A wall lamp has two posts, one above the other, and an arm that swings at each. This part joins the posts, cannot turn, and is the axle for both arms; 2,000 a year. From its mid-length, the posts' axes are at ±33 mm, their 9.4 mm bores running from ±23.5 to ±34.4. Each arm is an upright tube with an 8.0 mm bore, reamed for 35 mm from its end at ±34.9, where a 0.5 mm washer parts it from the post. Between ±37.4 and ±41 the tube is slotted for a key from the post, on which the lower arm hangs; there it must take no side force. A split friction ring, 7 mm high, 7.2 inside and 8.1 outside, has to sit inside each arm. A 5.1 x 3.1 mm cord arrives inside each post from the wall side, about 3 mm nearer the middle than the post's axis, and must leave along the arm. Each arm tips its axle with up to 8 N m.

Bending sets the material. Each end has to be hollow for the cord and thin enough for an 8.0 bore, so I use 42CrMo4 bar, turned and drilled alike from both ends, 133.8 long.

The middle is 9.525 across. Seats of 9.44 press 0.04 tight into the posts, and 7.95 spigots run 32 mm into the arms. Just past each seat the spigot is relieved to 7.8 for 7 mm, which keeps side force off the slotted part of the tube. That root, over a 6 mm bore, carries 8,000 / 30.3 = 264 MPa, more than mild steel bears.

The ring's groove, 7.2 across, starts 24 mm beyond the post's axis, where the moment has fallen to about 40%, because only 0.6 mm of wall is left under it. The groove is 7.2 wide, the extra toward the tip: at 7.0, the ring's own height, it would leave the ring no play to spring in.

A 6 mm hole slants in at 30° from the wall side to meet the bore, so the cord climbs instead of turning a square corner. Tumbling rounds its edges. Phosphate covers all, and powder only the visible middle.

The part in CadQuery (millimetres):

```python
"""Spindle."""

from math import cos, radians, sin, tan
import cadquery as cq

POST_D = 19.05
POST_PITCH = 66
TUBE_D = 9.525
SEAT_BORE, ARM_BORE, PLAY, TIGHT = 9.4, 8, 0.05, 0.04  # reamed; the spindle is pressed into both posts and greased in the arms
SPIGOT_D, SPIGOT_L, SPIGOT_EDGE = ARM_BORE - PLAY, 32, 0.3
SPINDLE_BORE, CENTRE_D, RAMP, RAMP_Z = 6, 6.6, 30, -1  # the cord climbs a slanted hole into the spigot's bore
SHOULDER = 1.4
THRUST_T = 0.5
RING_D = 7.2
RING_W = 7.2  # the groove's width: the ring is 7 high, and needs play to spring in
RING_Z = 24
WAIST_D, WAIST_L = 7.8, 7  # the spigot is relieved past the slot, so that only whole tube bears on it
ARM_END = SHOULDER + THRUST_T
SPINDLE_HALF = POST_PITCH / 2 + ARM_END + SPIGOT_L
SEAT_START = (POST_PITCH - POST_D) / 2
BORE_L = ARM_END + SPIGOT_L - RAMP_Z + SPINDLE_BORE / 2 * tan(radians(RAMP))  # the drill's point carries on the ramp


def drilled(d, depth):
    """The room of a hole with the drill's point, down from the spindle's upper end."""
    return (
        cq.Workplane("XZ")
        .polyline([
            (0, SPINDLE_HALF),
            (CENTRE_D / 2, SPINDLE_HALF),
            (d / 2, SPINDLE_HALF - (CENTRE_D - d) / 2 / tan(radians(30))),  # a centre, which also eases the cord
            (d / 2, SPINDLE_HALF - depth),
            (0, SPINDLE_HALF - depth - d / 2 / tan(radians(59))),
        ])
        .close()
        .revolve(360, (0, 0), (0, 1))
    )


def make_ring(bore, outside, height, z):
    return cq.Workplane("XY", origin=(0, 0, z)).circle(outside / 2).circle(bore / 2).extrude(height)


ramp = (
    cq.Workplane(cq.Plane(
        origin=(0, 0, POST_PITCH / 2 + RAMP_Z),
        xDir=(0, 1, 0),
        normal=(-cos(radians(RAMP)), 0, -sin(radians(RAMP))),
    ))
    .circle(SPINDLE_BORE / 2)
    .extrude(TUBE_D)
)

spindle = (
    cq.Workplane("XY")
    .circle(SPIGOT_D / 2)
    .extrude(SPINDLE_HALF)
    .faces(">Z")
    .edges()
    .chamfer(SPIGOT_EDGE)
    .union(cq.Workplane("XY").circle((SEAT_BORE + TIGHT) / 2).extrude(POST_PITCH / 2 + SHOULDER))
    .union(cq.Workplane("XY").circle(TUBE_D / 2).extrude(SEAT_START))
    .cut(make_ring(RING_D, TUBE_D, RING_W, POST_PITCH / 2 + RING_Z))
    .cut(make_ring(WAIST_D, TUBE_D, WAIST_L, POST_PITCH / 2 + SHOULDER))
    .cut(drilled(SPINDLE_BORE, BORE_L))
    .cut(ramp)
    .mirror("XY", union=True)
)

result = spindle
```
